Distances are from its front face.
- Encloses a 600 V plug's wiring and joins contacts, locking ring and cord entry.
- Front housing: male thread 76 × 3 mm, 13 mm long; flat flange 90 mm across; O-ring 78 × 2.5 mm between the faces; M3 × 4 screw at 46.5 mm radius against unwinding.
- Locking ring, from behind: web 3 mm thick with an 83.8 mm bore pushes the housing forward; shell bore 103 mm; two opposite lugs, 23 mm wide, reach in to 45.5 mm radius.
- Terminals end at 38.4 mm; the cores need 60 mm more.
- Cord gland: 52 mm across, 10 mm long, pressed forward 3 mm; cords to 36.8 mm.
- Gland nut: 58 × 2 mm female thread, front edge home at 88.5 mm, room for a neck to 124.5 mm. Its M3 locking screw reaches 26.5 mm radius at 98.5 to 101.5 mm.
- Loads: 670 N from the cord, straight back through the gland nut; 20 N m from the nut.
- Mud, rain, drops; V0. 20,000 a year.

The cord's pull makes this a tube in tension. At the neck's root the wall is 2.8 mm thick, so it sees 670 / 435 mm² = 1.5 MPa, easy for toughened V0 nylon. Injection moulding forms both threads in the piece.

At the front, a brim 4.5 mm thick overlaps the ring's web by 8.9 mm. Two notches 25 mm wide let the lugs through, and three barbs on the hub, 1.3 mm high, keep the ring on. The O-ring's groove is 2 mm deep, which squeezes the ring by 20 %. It lies inside the notches, so they do not cut the seal.

The shell leaves 66 mm behind the terminals for the cores. Flats 66 mm apart give a spanner hold against the nut's torque. On the neck stand 24 teeth; the locking screw enters a gap, and moving to the next costs 2 / 24 = 0.08 mm of nut travel. The gland sits on a cone, which turns its thrust inward.

CAD program (build123d, mm):

```python
"""Rear housing."""

from math import cos, radians, sin, tan
from build123d import *

KEY_ANGLE = 135
DRAFT, WALL, PLAY = 0.6, 3, 0.25
SLOPE = tan(radians(DRAFT))
CORD_R = 19.25  # passes cords of 26.7 to 36.8
FLANGE_R = 45
SPIGOT_D = 76
SPIGOT_L = 13
BRIM_R = 50.8
BRIM_T, NOTCH_ANGLE = 4.5, 180  # two notches let the ring's lugs pass
HUB_R, HUB_L, BORE_R = 41.3, 16, 36.25  # the hub is the ring's journal
BARBS, BARB_R, BARB_H, BARB_L = 3, 20, 1.3, 6  # crescents that keep the ring on
SHELL_R, SHELL_L = 39.75, 64
FLATS, FLATS_CORNER_R, FLATS_BORE_R = 66, 34.7, 30.6
BEAD_R, BEAD_FROM, BEAD_TO = 36.75, 84.5, 88.5
NECK_R, TEETH, TOOTH_R, TOOTH_ARC, TEETH_TO = 26.25, 24, 27.7, 3, 105
THREAD_D = 58
THREAD_FROM = 108
REAR_L = 124
SEAT_R, SEAT_Z, SEAT_CONE = 25.5, 108, 2.5
GROOVE_R, GROOVE_W, GROOVE_DEPTH = 39.5, 3.2, 2  # squeezed by 20 % when flange and brim meet
CATCH_R = 46.5
RING_R = 57
LUG_W = 23
EDGE = 0.5
THIN = 2
INSERT_D = 4


def polar(r, angle):
    return r * cos(radians(angle)), r * sin(radians(angle))


def turned(*corners):
    """A solid of revolution about z through corners (r, z) or (r, z, fillet)."""
    with BuildPart() as part:
        with BuildSketch(Plane.XZ) as section:
            Polygon(*[c[:2] for c in corners], align=None)
            for r, z, radius in (c for c in corners if len(c) == 3):
                fillet(section.vertices().sort_by_distance((r, z))[0], radius)
        revolve(axis=Axis.Z)
    return part.part


def hexagon(flats, corner_r):
    with BuildSketch() as outline:
        RegularPolygon(flats / 2, 6, major_radius=False, rotation=30)
        Circle(corner_r, mode=Mode.INTERSECT)
    return outline.sketch


CATCH = Pos(-CATCH_R, 0) * Rot(180, 0, 0)  # on the brim, opposite the front housing's key, which lies toward +x


def brim_notches():
    with BuildPart() as part:
        with BuildSketch():
            Rectangle(2 * RING_R, LUG_W + 2, rotation=KEY_ANGLE - NOTCH_ANGLE)
            Circle(FLANGE_R - 0.1, mode=Mode.SUBTRACT)
        extrude(amount=BRIM_T, taper=1)
    return part.part


step, spigot_r, barb_z = SHELL_L - WALL, SPIGOT_D / 2, BRIM_T + WALL + 2 * PLAY
with BuildPart() as part:
    # brim and hub for the ring, shell, spanner flats, bead and threaded neck
    add(turned((0, 0), (BRIM_R, 0), (BRIM_R, BRIM_T - 0.1, 0.8), (HUB_R, BRIM_T, 0.5), (HUB_R, HUB_L), (SHELL_R + 0.25, HUB_L + 4),
               (SHELL_R, SHELL_L, 1.5), (0, SHELL_L + 2)))
    with PolarLocations(HUB_R + BARB_H - BARB_R, BARBS):
        add(turned((0, barb_z), (BARB_R, barb_z), (BARB_R, barb_z + 1), (BARB_R - 1.5, barb_z + BARB_L), (0, barb_z + BARB_L)))
    with BuildSketch(Plane.XY.offset(step)):
        add(hexagon(FLATS, FLATS_CORNER_R))
    extrude(amount=BEAD_FROM + 1 - step)
    add(turned((0, BEAD_FROM - 1), (BEAD_R, BEAD_FROM, 1.6), (BEAD_R, BEAD_TO, 1.6), (NECK_R, BEAD_TO), (NECK_R, THREAD_FROM),
               (THREAD_D / 2, THREAD_FROM + 1), (THREAD_D / 2, REAR_L - 1.5), (THREAD_D / 2 - 1.5, REAR_L), (0, REAR_L)))
    # teeth for the locking screw; one flank of each lies along the draw of the nearest of four slides
    with BuildSketch(mode=Mode.PRIVATE) as quarter:
        for k in range(TEETH // 8):
            near, far = (polar(TOOTH_R, (k + 0.5) * 360 / TEETH + side * TOOTH_ARC / 2) for side in (-1, 1))
            Polygon((0, 0), near, far, (0, far[1] + 2 * SLOPE * far[0]), align=None)
        mirror(about=Plane.XZ)
    with BuildSketch(Plane.XY.offset(BEAD_TO)):
        with PolarLocations(0, 4):
            add(quarter.sketch)
    extrude(amount=TEETH_TO - BEAD_TO)
    # thread for the front housing, bore and gland seat
    add(turned((0, 0), (spigot_r + EDGE, 0), (spigot_r, EDGE), (spigot_r, SPIGOT_L + 1.5), (BORE_R, HUB_L),
               (BORE_R - step * SLOPE, step, 1), (FLATS_BORE_R + 0.25, step, 1.5),
               (FLATS_BORE_R, BEAD_FROM + 0.5, 1), (NECK_R - WALL + 0.25, BEAD_FROM + 1, 1.5), (NECK_R - WALL, SEAT_Z - THIN, 1),
               (CORD_R, SEAT_Z - WALL), (CORD_R, SEAT_Z), (SEAT_R, SEAT_Z + SEAT_CONE), (SEAT_R + 0.15, REAR_L - EDGE),
               (SEAT_R + 1, REAR_L), (0, REAR_L)), mode=Mode.SUBTRACT)
    # in the brim: the seal's groove, the notches and the hole for an insert
    with BuildSketch():
        Circle(GROOVE_R + GROOVE_W)
        Circle(GROOVE_R, mode=Mode.SUBTRACT)
    extrude(amount=GROOVE_DEPTH, mode=Mode.SUBTRACT)
    fillet(part.edges().filter_by_position(Axis.Z, GROOVE_DEPTH - 0.01, GROOVE_DEPTH + 0.01), 0.4)
    add(brim_notches(), mode=Mode.SUBTRACT)
    with Locations(CATCH):
        Hole(INSERT_D / 2, BRIM_T)

result = part.part
```
